A camera gimbal's yaw axis must turn 540 degrees and then stop dead before its cables are overtwisted, and this loose part carries the stop from the rotor to the housing. It rides round a shaft shoulder 11.2 mm across, in a gap of 1.8 mm between the shaft's flange and a bearing. The rotor's pin, 2.5 mm thick, stands at 12 mm radius and ends 1.5 mm above the flange; the housing's tooth covers 40 degrees between 8.55 and 9.98 mm radius and starts 0.3 mm above the flange. The motor pushes with up to 0.15 N m, the joint runs dry and somewhat dusty, and 1,000 are needed each year.

A pin that met the tooth directly would stop the axis within one turn. With a free ring between them, the pin first travels round to the ring's tab, then pushes the tab round to the tooth.

The tab spans 60 degrees. Ring against tooth gives 360 - 40 - 60 = 260 degrees; pin against ring gives 360 - 60 - 12 = 288, the 12 being the pin's own width. Together that is 548, or 8 more than asked.

The tab reaches out to 13 mm, past the pin's middle, while the rest of the ring stays within 8.05 mm and misses the tooth. The bore is 11.5 mm, so it turns freely.

It is laser-cut from 1.5 mm brass and tumbled, since brass slides well on steel without oil. At the tooth, 0.15 N m is 16 N on 1.43 x 1.2 mm, or 9 MPa.

CAD program (build123d, mm):

```python
"""Stop ring. Turns loosely on the yaw shaft: the rotor's pin takes its tab round to the housing's tooth, which gives over 540 degrees in all."""

from math import cos, radians, sin
from build123d import *

CUT = Mode.SUBTRACT
BOX_Z = 83
COLLAR_SINK = 0.5
YAW_SEAT_Z = 66  # where the shaft's flange sits
STOP_RING_T = 1.5
STOP_TAB_R = 13
STOP_TAB_SPAN = 60
LARGE = dict(shaft=10, bore=6.8, flange=20, bolts=8, seat=0, bearing=(15, 4, 16.5, 0.8), bearings=(3.1, 12.1), post=20, stator=35, ring=41, stack=(4.4, 6), leads=12.3,
             board=BOX_Z + COLLAR_SINK - YAW_SEAT_Z, tooth=3, magnet=1.1)


def polar(radius, *angles):
    return [(radius * cos(radians(a)), radius * sin(radians(a))) for a in angles]


def sector(inner_r, outer_r, middle, span):
    with BuildSketch() as sketch:
        Circle(outer_r)
        Circle(inner_r, mode=CUT)
        Polygon((0, 0), *polar(2 * outer_r, middle - span / 2, middle, middle + span / 2), align=None, mode=Mode.INTERSECT)
    return sketch.sketch


with BuildPart() as ring:
    with BuildSketch():
        Circle(LARGE["bearing"][2] / 2 - 0.2)
        add(sector(LARGE["shaft"] / 2, STOP_TAB_R, 0, STOP_TAB_SPAN))
        Circle(LARGE["shaft"] / 2 + 0.75, mode=CUT)
    extrude(amount=STOP_RING_T)

result = ring.part
```
